- Job: on a 35 kV drop-out fuse, keep the folding joint under the fuse tube latched while the link is whole. When the link melts, let go and draw out its tail.
- Datum: centre of the journal; x down along the tube, z away from the insulator, y across.
- It turns on the 10 mm journal, between fork sides 22 mm apart. The fork's flat face at x = −10, z = −9 to 9, can stop it.
- Two fingers to hold down: tops at z = 17, ends at x = −6.5, 7 to 11 mm either side of the middle. Together they push outward with 28 N.
- The tail, up to 7 mm thick, leaves the tube at x = −10, z = 40 and is clamped at x = −14, z = −14. Taut, it pulls 30 N.
- A coil spring on the journal, 13 mm long, pushes toward +x with 29 N at z = 19, from x = 10.
- Drawing out the tail takes about 50° of turn; a thumb resets it.
- Rain, frost, hot arc gas.
- 3,000 a year.

The part has to be a latch, a lever for the tail and a spring housing at once. One piece of 2 mm stainless sheet, laser-cut and bent four times, does all three and needs no zinc against rust; it is blackened.

The channel is 21 mm wide, so it has 0.5 mm a side in the fork, and the spring sits between its flanges. Each flange ends in a hook that reaches 3.5 mm over its finger. The fingers bear only about 8 mm to one side of the journal, so their 28 N adds just 0.22 N·m to what the tail must hold.

The upper blade curls to an outside radius of 13 mm, which leads the tail round without a kink. At its root it sees 30 N × 18 mm / 8.3 mm³ = 65 MPa. A 9 mm slot passes the tail to its clamp.

The heels lie 13 mm below the journal and meet the fork's face after asin(10/13) = 50°.

Blade and thumb tab are 12.5 mm wide, inside the 13 mm flat between the flange bends.

The part in FreeCAD (millimetres):

```python
"""Flipper."""

from math import cos, radians, sin

import FreeCAD as App
import Part
from FreeCAD import Vector

JOURNAL_D = 10
CAM_R = 9
ANVIL_X = -10
FLIPPER_W, FLIPPER_T, FLIPPER_X, FLIPPER_H, FLIPPER_R, FLIPPER_CURL, FLIPPER_TIP = 21, 2, 10, 35, 11, 75, 13
FLANGE_H, HEEL_Z, GROOVE_W, GROOVE_L = 22, -13, 9, 16
LATCH_Z = 17
BLADE_W, THUMB_ROOT, THUMB_Z, THUMB_R, THUMB_L, THUMB_RISE = 12.5, -17, -27.5, 4, 19, 25


def polar(start, length, angle):
    return start + Vector(length * cos(radians(angle)), length * sin(radians(angle)), 0)


def beside(points, gap):
    """The corners of a line that runs that far to the left of another."""
    left = [Vector(a.y - b.y, b.x - a.x, 0).normalize() for a, b in zip(points, points[1:])]
    return [p + (a + b) * (gap / (1 + a.dot(b))) for p, a, b in zip(points, [left[0], *left], [*left, left[-1]])]


def plate(wire, width):
    """An outline in XY, extruded to both sides."""
    return Part.Face(wire).extrude(Vector(0, 0, width)).translated(Vector(0, 0, -width / 2))


def upright(shape):
    """Turn a shape drawn in XY up into XZ."""
    return shape.rotated(Vector(0, 0, 0), Vector(1, 0, 0), 90)


def strip(points, thickness, radius, width):
    """Sheet bent to the left along a centre line, with that inside radius."""
    left, right = beside(points, thickness / 2), beside(points, -thickness / 2)
    sheet = plate(Part.makePolygon([*right, *reversed(left), right[0]]), width)
    for bends, r in ((left[1:-1], radius), (right[1:-1], radius + thickness)):
        edges = [e for e in sheet.Edges if any(e.CenterOfMass.distanceToPoint(p) < 1e-3 for p in bends)]
        sheet = sheet.makeFillet(r, edges)
    return sheet


x, y = FLIPPER_X + FLIPPER_T / 2, (FLIPPER_W - FLIPPER_T) / 2
knee, thumb = Vector(x, FLIPPER_H, 0), Vector(x, THUMB_Z, 0)

channel = strip([Vector(ANVIL_X, -y, 0), Vector(x, -y, 0), Vector(x, y, 0), Vector(ANVIL_X, y, 0)],
                FLIPPER_T, FLIPPER_T, 2 * FLANGE_H)

# the hook holds down its finger, the heel stops against the fork
ear = [polar(Vector(0, 0, 0), CAM_R, angle) for angle in (120, 175, 230)]
outline = Part.makePolygon([
    ear[2], Vector(0, HEEL_Z, 0), Vector(0.7 * x, THUMB_ROOT, 0), Vector(2 * x, THUMB_ROOT, 0),
    Vector(2 * x, FLANGE_H, 0), Vector(ANVIL_X, FLANGE_H, 0), Vector(ANVIL_X, LATCH_Z, 0),
    Vector(ear[0].x, LATCH_Z, 0), ear[0],
])
side = plate(Part.Wire([Part.Arc(*ear).toShape(), *outline.Edges]), 2 * FLIPPER_W)
journal = Part.makeCylinder((JOURNAL_D + 0.3) / 2, 2 * FLIPPER_W, Vector(0, -FLIPPER_W, 0), Vector(0, 1, 0))
flipper = channel.common(upright(side)).cut(journal)

blade = strip([Vector(x, FLANGE_H, 0), knee, polar(knee, FLIPPER_TIP, 90 + FLIPPER_CURL)],
              FLIPPER_T, FLIPPER_R, BLADE_W)
thumb_piece = strip([Vector(x, THUMB_ROOT, 0), thumb, polar(thumb, THUMB_L, THUMB_RISE)],
                    FLIPPER_T, THUMB_R, BLADE_W)
flipper = flipper.fuse([upright(blade), upright(thumb_piece)]).removeSplitter()

# the edges through the sheet at the end of the thumb piece
corners = [e for e in flipper.Edges if abs(e.Length - FLIPPER_T) < 1e-3 and e.CenterOfMass.x > 2 * x]
flipper = flipper.makeFillet(5, corners)

# slot for the link's tail
r = GROOVE_W / 2
top, bottom = -r, r - GROOVE_L
groove = Part.Wire([
    Part.Arc(Vector(0, r, top), Vector(0, 0, 0), Vector(0, -r, top)).toShape(),
    Part.LineSegment(Vector(0, -r, top), Vector(0, -r, bottom)).toShape(),
    Part.Arc(Vector(0, -r, bottom), Vector(0, 0, -GROOVE_L), Vector(0, r, bottom)).toShape(),
    Part.LineSegment(Vector(0, r, bottom), Vector(0, r, top)).toShape(),
])
flipper = flipper.cut(Part.Face(groove).extrude(Vector(x + FLIPPER_T, 0, 0)))

result = flipper
Part.show(result)
```
